An electronics box of about 2 kg hangs between two frame rails, and pairs of this part carry it. Measure across the frame from the outer rail's centre line: the second rail is at 240 mm. Both are 20 mm wide, level on top, with an M5 thread on the centre line.

The box has ears that rest on top of your part, with 4.5 mm holes at 58 and 198 mm. They are 7 mm thick. For service the box lifts off together with its two carriers, by hand and without tools, so the joint to the box can stay done up. Allow five times the box's weight for bumps in transport, shared by the two carriers. Nothing should stick out past the rails. Rain and spray; 80 a year.

Flat bar is enough: 260 x 20 x 5 mm, laser-cut from 5052-H32 sheet. It ends flush with both rails' outer sides and is as wide as they are.

At the rails it has 5.5 mm clearance holes, 240 mm apart, for M5 thumb screws, the only ones undone in service. The ears are held by M4 screws in two tapped holes at 58 and 198 mm. Tapping the bar saves loose nuts under the box, and 5 mm gives about seven turns of thread. An M4 x 12 screw through a 7 mm ear fills it.

Five times 2 kg is about 100 N, or 50 N a bar and 25 N an ear. The largest moment is at the first ear, 1.35 N m. Across the tapped hole the section modulus is 67 mm³, so the stress is 20 MPa, far below the metal's yield.

The part in build123d (millimetres):

```python
"""Strap. The origin is the middle of its underside, 120 mm from the outer rail's centre line, and x points to the second rail.
BOX_X and STRAP_X are measured from the second rail's centre line."""

from build123d import *

WIDTH = 500
TUBE = 20
RAIL_X = (WIDTH - TUBE) / 2
CLEAR = {3: 3.4, 4: 4.5, 5: 5.5, 6: 6.6}  # clearance holes, ISO 273
BOX_X = -112
STRAP_T = 5
EAR_X = 70
STRAP_L, STRAP_X = RAIL_X + TUBE, -RAIL_X / 2

with BuildPart() as strap:
    with BuildSketch():
        RectangleRounded(STRAP_L, TUBE, 3)
        with Locations((-RAIL_X / 2, 0), (RAIL_X / 2, 0)):
            Circle(CLEAR[5] / 2, mode=Mode.SUBTRACT)
        with Locations(*[(BOX_X - STRAP_X + x, 0) for x in (-EAR_X, EAR_X)]):
            Circle(4 / 2, mode=Mode.SUBTRACT)
    extrude(amount=STRAP_T)

result = strap.part
```
